The suspension spring of a tugger's drive unit pushes upward with up to 970 N. This part holds it down. Origin: the spring's axis at the level of the post tops; mm.

- Two posts, 18 across, at x ±80, y -21, each with an M8 countersunk screw from above.
- The spring's guide pushes from below with a flange 40 across; its 20 mm spigot is to be pressed in and may come up to 9.
- A cover 70 across sits on top, held by four M5 screws on a 52 circle that reach 10 down.
- The vehicle's lid is 12 above the post tops, so nothing but the cover may stand higher.
- Undoing the cover must not release the spring.
- 200 a year.

This is a beam between two posts with the spring in its middle. Taken as simply supported, 970 N over 160 mm gives 970 x 160/4 = 38.8 Nm. The plate is 76 mm wide there, less the 20 mm bore, so 10 mm of S235 sees 38,800/(56 x 10²/6) = 42 MPa. Ten millimetres also fits under the lid.

The spring's force goes from the guide's flange into the underside and out through the two M8 screws. The cover's M5 threads lie outside that path, so taking the cover off releases nothing.

The outline is laser-cut and narrows toward the posts, which sit 21 mm off the spring's line and so also take 20 Nm of tilt. The middle hole is reamed to 20 mm for the press fit, with a lead-in below where the spigot enters. The M8 holes are countersunk, so their heads end flush. Zinc plating protects it.

CAD program (FreeCAD, mm):

```python
"""Cap plate."""

import math
import FreeCAD as App
import Part
from FreeCAD import Vector

LUG_W = 16
POST_X = 80
BUFFER_D = 26
POST_Y = -(LUG_W + BUFFER_D) / 2  # each post wears a rubber buffer, which the drive's steering lug meets squarely after a quarter turn
CAP_PLATE_T = 10
CAP_PCD = 52
SPRING_SPIGOT = 20
LEAD_IN = 0.5
SIDES = (1, -1)  # left, right


def polar(r, angle):
    return r * math.cos(math.radians(angle)), r * math.sin(math.radians(angle))


def circle_of(pcd, count, start=0):
    return [polar(pcd / 2, start + 360 * k / count) for k in range(count)]


def rounded_plate(corners, t):
    """A plate on z = 0 through corners (x, y, radius)."""
    points = [Vector(x, y, 0) for x, y, radius in corners]
    plate = Part.Face(Part.makePolygon(points + points[:1])).extrude(Vector(0, 0, t))
    for x, y, radius in corners:
        middle = Vector(x, y, t / 2)
        edges = [e for e in plate.Edges if e.CenterOfMass.distanceToPoint(middle) < 0.001]
        plate = plate.makeFillet(radius, edges)
    return plate


def holes(shape, spots, d, depth):
    return shape.cut([Part.makeCylinder(d / 2, depth, Vector(x, y, 0)) for x, y in spots])


def seat(shape, spot, d, depth):
    """A reamed or bored hole with a lead-in."""
    shape = holes(shape, [spot], d, depth)
    return shape.cut(Part.makeCone(d / 2 + LEAD_IN, d / 2, LEAD_IN, Vector(*spot, 0)))


def countersunk(shape, spots, d, depth):
    """Clearance holes for ISO 10642 screws."""
    wide = {3: 3.4, 4: 5, 5: 6.6, 8: 9}[d]
    shape = holes(shape, spots, wide, depth)
    sink = 1.12 * d - wide / 2
    return shape.cut([Part.makeCone(wide / 2, 1.12 * d, sink, Vector(x, y, depth - sink)) for x, y in spots])


def mirrored(x, ys):
    return [(side * x, y) for side in SIDES for y in ys]


half = [(POST_X + 15, POST_Y - 17, 12), (POST_X + 15, POST_Y + 12, 12), (28, 38, 15)]
part = rounded_plate(half + [(-x, y, r) for x, y, r in half[::-1]], CAP_PLATE_T)
part = seat(part, (0, 0), SPRING_SPIGOT, CAP_PLATE_T)
part = holes(part, circle_of(CAP_PCD, 4, 45), 5, CAP_PLATE_T)
part = countersunk(part, mirrored(POST_X, [POST_Y]), 8, CAP_PLATE_T)

result = part
Part.show(result)
```
